Please design a transformer oil gauge's float. Its arm swings 60° either side of level, parallel to the end wall, with the float's centre 200 mm from the pivot. The arm lies 80 mm behind the tank's outer face; pad and wall take 30 mm of that. The tank is 500 mm inside, centred on the pivot; the float enters through an 82 mm opening.

A brass insert of 13 mm hexagon, 42 mm long, points at its centre; the outer face is 155 mm from the pivot. Two 3 mm grooves, 10 mm in diameter, start 28 and 35 mm from that face.

At 60° we want about 100 N mm at the pivot, rising and falling. Without the float the arm weighs 0.52 N at the float's centre. Warm oil: 0.84 g/cm³, up to 90 °C and 3 bar. A dry fall puts 50 N on it. We need 3,000 a year.

An 80 mm ball is about the largest that goes through the 82 mm opening, with 1 mm all round. It also clears the inside of the end wall by 10 mm and the tank's shell by 10 mm.

Sunk, it displaces 268 cm³ x 0.84 = 225 g of oil, or 2.2 N. The foam, at 0.25 g/cm³, weighs 66 g, which brings the arm to about 1.2 N. At 60° this leaves (2.2 - 1.2) x 200 x 0.5 = 100 N mm rising, and slightly more falling. A 60 mm ball would displace 0.93 N against an arm of about 0.8 N, and leave only some 14 N mm.

The float is solid, rigid closed-cell nitrile foam. It has no cavity to leak full, and nitrile withstands warm oil; its volume at 3 bar is to be tested. It is foamed round the brass insert in a shut mould, keyed by the hexagon and grooves.

The part in build123d (millimetres):

```python
"""Float. The insert's outer face lies on z = 0, 155 from the pivot, and z points toward the pivot."""

from build123d import *

ARM_L = 200
FLOAT_D = 80
INSERT_AF, INSERT_L, INSERT_PROUD, INSERT_NECK, INSERT_GROOVES, INSERT_GROOVE_W = 13, 42, 5, 10, (28, 35), 3
INSERT_X = ARM_L - FLOAT_D / 2 - INSERT_PROUD
UP = (Align.CENTER, Align.CENTER, Align.MIN)


def ring(outside, inside, thickness):
    with BuildPart() as part:
        Cylinder(outside / 2, thickness, align=UP)
        Hole(inside / 2)
    return part.part


def insert_blank():
    """The hexagon holds it in the foam against turning, the grooves against pulling; its weight sinks the float to its middle."""
    with BuildPart() as part:
        with BuildSketch():
            RegularPolygon(INSERT_AF / 2, 6, major_radius=False)
        extrude(amount=-INSERT_L)
        with Locations([(0, 0, -at - INSERT_GROOVE_W) for at in INSERT_GROOVES]):
            add(ring(2 * INSERT_AF, INSERT_NECK, INSERT_GROOVE_W), mode=Mode.SUBTRACT)
    return part.part


with BuildPart() as part:
    with Locations((0, 0, INSERT_X - ARM_L)):
        Sphere(FLOAT_D / 2)
    add(insert_blank(), mode=Mode.SUBTRACT)

result = part.part
```
